This is one of two crossing handles of a pair of hand pliers; 20,000 are needed a year. Take the pivot as origin, with x toward the grip and y toward the palm. Two rivets with 5 mm tails, one per side, fix the pivot. The other handle's fork, 11.2 mm over its outsides, turns 40° inside this one. Shut, it overlaps this one up to 16 mm from the pivot along x; measured in the directions 53° and 210° from x, turning toward y, the overlap always stays within 10 mm. An 8 mm thick jaw hangs at (−16.5, −6.5) on a screw, 4.9 mm in one side and 4.05 mm in the other, under a nut 7 mm across flats. A 3.45 mm pin at (16.7, 7.5) guides another 8 mm jaw. The hand presses up to 300 N at x = 64, putting 2,360 N on the screw and 1,200 N on the pin. Hands are sweaty, and the tool should be light.

A solid grip would be heavy, so I press a channel from 1.5 mm C45 strip, harden it after forming and zinc plate it. Its cheeks stand 8.2 mm apart at the screw and the pin, leaving 0.1 mm beside each jaw. Round the pivot they step out 1.6 mm a side, which leaves 0.1 mm beside the other fork. The steps run straight across the cheeks, square to those two directions. Each step runs from 10.7 to 13.3 mm from the pivot, measured along its direction, before its corners are rounded to 4 mm mean radius, and the front bend just reaches the edge of the nut's seat.

The handle is pressed tilted by 30°, because the front step would be undercut in a square pull. The holes are made after forming, in line through both cheeks: 5 mm at the pivot, 3.5 mm for the pin, and 5 and 4.1 mm for the stepped screw. The grip stays open so the punch can leave, with its rims rounded to 0.5 mm for the hand. Coined grooves 0.25 mm deep stop it slipping.

The model, in CadQuery:

```python
"""Outer handle."""

import cadquery as cq
from math import atan2, cos, radians, sin, tan

SWING = 20  # of each handle; the jaws open 10.5 mm
SCREW_X, SCREW_Y = 16.5, 6.5  # 150 N at the middle of the grips gives 580 N at the pads, about 520 after friction
SLOT_OFFSET = 1
PIN_X, PIN_Y = SCREW_X + SLOT_OFFSET * tan(radians(SWING / 2)), SCREW_Y + SLOT_OFFSET  # keeps the jaws parallel
PLAY = 0.1
JAW_W = 8
SHEET = 1.5
CHEEK = JAW_W / 2 + PLAY + SHEET  # middle plane to the outside of a cheek; the gap is set on a spacer at riveting
TILT = 30  # of the handle in the press, so that both steps of the cheeks leave the die
PULL = cq.Vector(-sin(radians(TILT)), cos(radians(TILT)), 0)
STEP, STEP_R = SHEET + PLAY, 4  # the outer cheeks step over the inner ones
RAMPS, RAMP_TOP, RAMP_FOOT = [180 + TILT, 53], 10.7, 13.3  # directions and distances from the pivot
EYE, EYE_R = (-SCREW_X, -SCREW_Y), 5
OUTER_NECK = (12, 5, 10)
BACK_EDGE = [((-8, 6.5), 9), ((13, 14), 8), ((17, 14), 1)]  # corner, radius
RIM_EDGE = [((-9, -11.5), 30), ((6, -5), 60), ((38, 11), 60), ((71, 18.3), 55), ((93.5, 9.5), 5)]
RIM_END, RIM_R = (110, 17), 0.5
OVAL = 0.55  # fullness of an elliptic crown; 1 is nearly square
GRIP = [  # x, y and slope on the back; half width, height and fullness of the crown
    (14, 16, TILT, CHEEK, 2.2, 0.9),
    (26, 18.2, 20, 5.7, 3.5, 0.75),
    (38, 21.2, 13, 5.8, 4.5, 0.6),
    (51, 23.8, 7, 6.1, 5, OVAL),
    (64, 24.6, -2, 6.4, 5, OVAL),
    (78, 22.8, -14, 6.7, 5.5, OVAL),
    (90, 17.5, -34, 6.7, 6.5, OVAL),  # the walls keep their width toward the tip
    (98, 9, -54, 6.7, 7.5, OVAL),
]
WALL, REACH = 25, 60  # depth of the grip before it is trimmed; length of cutters
RINGS, RING_X, RING_PITCH, RING_D = 8, 35, 6.7, 2.6  # grip pattern
ROW_ANGLE, ROW_R = 54, 6.5  # from its middle row round to the outer rows
DASH_L, GROOVE_W, GROOVE_DEPTH = 2.8, 0.3, 0.25
TAIL_HOLE = 5
PIN_HOLE = 3.5
SCREW_HOLE = 5
SPIGOT_HOLE = 4.1


def turned(x, y, angle):
    """The vector (x, y), turned about the z axis."""
    a = radians(angle)
    return cq.Vector(x * cos(a) - y * sin(a), x * sin(a) + y * cos(a), 0)


def rounded(path, points, radii):
    """Continue a path from the first point to the last, with a radius at each corner between."""
    points = [cq.Vector(p) for p in points]
    for before, corner, after, radius in zip(points, points[1:], points[2:], radii):
        way_in, way_out = (corner - before).normalized(), (after - corner).normalized()
        run = radius * tan(way_in.getAngle(way_out) / 2)
        start, end = corner - way_in * run, corner + way_out * run
        path = path.lineTo(start.x, start.y).tangentArcPoint((end.x, end.y), relative=False)
    return path.lineTo(points[-1].x, points[-1].y)


def prism(outline, half):
    """The outline extruded to both sides of the middle plane."""
    return cq.Workplane().add(outline).toPending().extrude(2 * half).translate((0, 0, -half))


def across(x, y, slope):
    """A plane across the grip, with its x pointing inward from the back."""
    return cq.Plane((x, y, 0), turned(0, -1, slope), turned(1, 0, slope))


def grip_section(plane, half, crown, fullness, inset):
    w, h = half - inset, crown - inset
    wire = (
        cq.Workplane(plane)
        .bezier([(inset, 0), (inset, w * fullness), (crown - h * fullness, w), (crown, w)])
        .lineTo(WALL, w)
        .lineTo(WALL, 0)
        .lineTo(WALL, -w)
        .lineTo(crown, -w)
        .bezier([(crown, -w), (crown - h * fullness, -w), (inset, -w * fullness), (inset, 0)])
        .close()
        .val()
    )
    return cq.Face.makeFromWires(wire).clean().outerWire()


def grip(inset):
    """The solid within the grip's crown and walls, inset from the outside."""
    sections = [grip_section(across(*row[:3]), *row[3:], inset) for row in GRIP]
    return cq.Workplane(obj=cq.Solid.makeLoft(sections))


def fork(outline, ramps, inset):
    """The solid within the two cheeks, inset from the outside; ramps widen it round the pivot."""
    half, off = CHEEK - inset, SHEET / 2 - inset
    shift = off * tan(atan2(STEP, RAMP_FOOT - RAMP_TOP) / 2)
    body = prism(outline, half + STEP if ramps else half)
    body = body.intersect(cq.Workplane(across(*GRIP[0][:3])).rect(2 * REACH, 2 * REACH).extrude(-REACH))
    top = [(-REACH, half + STEP), (RAMP_TOP + shift, half + STEP), (RAMP_FOOT + shift, half), (REACH, half)]
    bottom = [(x, -y) for x, y in reversed(top)]
    radii = [STEP_R + off, STEP_R - off]
    for angle in ramps:
        normal = turned(0, -1, angle)
        path = cq.Workplane(cq.Plane(normal * -REACH, turned(1, 0, angle), normal)).moveTo(*top[0])
        path = rounded(path, top, radii).lineTo(*bottom[0])
        body = body.intersect(rounded(path, bottom, radii[::-1]).close().extrude(2 * REACH))
    return body


def first_hit(body, start, way):
    """The point where a line first meets the body, and the normal there."""
    line = cq.Edge.makeLine(start, start + way * REACH)
    spot = min((v.Center() for v in line.intersect(body).Vertices()), key=lambda p: (p - start).Length)
    face = body.facesIntersectedByLine(start, way)[0]
    return spot, face.normalAt(spot).normalized()


def loft(*sections):
    return cq.Solid.makeLoft([section.val() for section in sections])


def grip_pattern(body):
    """The grooves coined into the grip's back: three rows of rings, linked by dashes."""
    zigzag = []
    for k, share in enumerate([0, 0.5, 1, 0.5] * RINGS + [0]):
        ridge, _ = first_hit(body, cq.Vector(RING_X + k * RING_PITCH / 4, REACH, 0), cq.Vector(0, -1, 0))
        angle = radians(share * ROW_ANGLE)
        out = cq.Vector(0, cos(angle), sin(angle))
        zigzag.append(first_hit(body, ridge - cq.Vector(0, ROW_R, 0) + out * REACH, out * -1))
    grooves = []
    for k, (spot, normal) in enumerate(zigzag):
        way = (normal + PULL * (1 / PULL.dot(normal))) * 0.5  # one flank stands square and the other follows the pull
        rise = GROOVE_DEPTH + PLAY / 2
        flare = rise * (way - normal).Length
        x_dir = normal.cross(spot - zigzag[k - 1][0])
        bottom = spot - normal * GROOVE_DEPTH
        floor = cq.Workplane(cq.Plane(bottom, x_dir, normal))
        mouth = cq.Workplane(cq.Plane(bottom + way * rise, x_dir, normal))
        if k % 2:
            groove = loft(floor.rect(GROOVE_W, DASH_L), mouth.rect(GROOVE_W + 2 * flare, DASH_L + 2 * flare))
        else:
            outer, inner = RING_D / 2, RING_D / 2 - GROOVE_W
            groove = loft(floor.circle(outer), mouth.circle(outer + flare)).cut(
                loft(floor.circle(inner), mouth.circle(inner - flare))
            )
        grooves.append(groove)
        if k % 4:
            grooves.append(groove.mirror("XY"))
    return cq.Workplane().newObject(grooves)


def handle_outline(neck):
    """The handle's trim line, seen from the side."""
    slope, run, radius = neck
    eye = cq.Vector(*EYE)
    back, back_radii = zip((turned(run, EYE_R, slope) + eye, radius), *BACK_EDGE)
    rim, rim_radii = zip(*RIM_EDGE)
    start, end = eye + turned(0, EYE_R, slope), eye - cq.Vector(0, EYE_R, 0)
    top = PULL * REACH + cq.Vector(back[-1])
    path = cq.Workplane().moveTo(start.x, start.y).threePointArc(eye + turned(-EYE_R, 0, slope / 2), end)
    path = rounded(path, [end, *rim, RIM_END], rim_radii).lineTo(top.x, top.y)
    return rounded(path, [top, *back[::-1], start], back_radii[::-1]).close().val()


def handle_holes(pivot_hole):
    return [(EYE, SPIGOT_HOLE), ((0, 0), pivot_hole), ((PIN_X, PIN_Y), PIN_HOLE)]


ramps = RAMPS
neck = OUTER_NECK
pivot_hole = TAIL_HOLE

outline = handle_outline(neck)
body = grip(0).cut(grip(SHEET)).intersect(prism(outline, REACH))
body = (
    body.faces("%PLANE or %CYLINDER")
    .edges("not |Z")
    .filter(lambda e: GRIP[1][0] < e.Center().x < RIM_END[0])
    .fillet(RIM_R)
)
body = body.union(fork(outline, ramps, 0).cut(fork(outline, ramps, SHEET)))
body = body.cut(grip_pattern(body.val()))
for place, diameter in handle_holes(pivot_hole):
    body = body.cut(cq.Workplane(origin=(*place, -REACH)).circle(diameter / 2).extrude(2 * REACH))
# the screw's shoulder passes this cheek
body = body.cut(cq.Workplane(origin=(*EYE, 0)).circle(SCREW_HOLE / 2).extrude(-REACH))

result = body
```
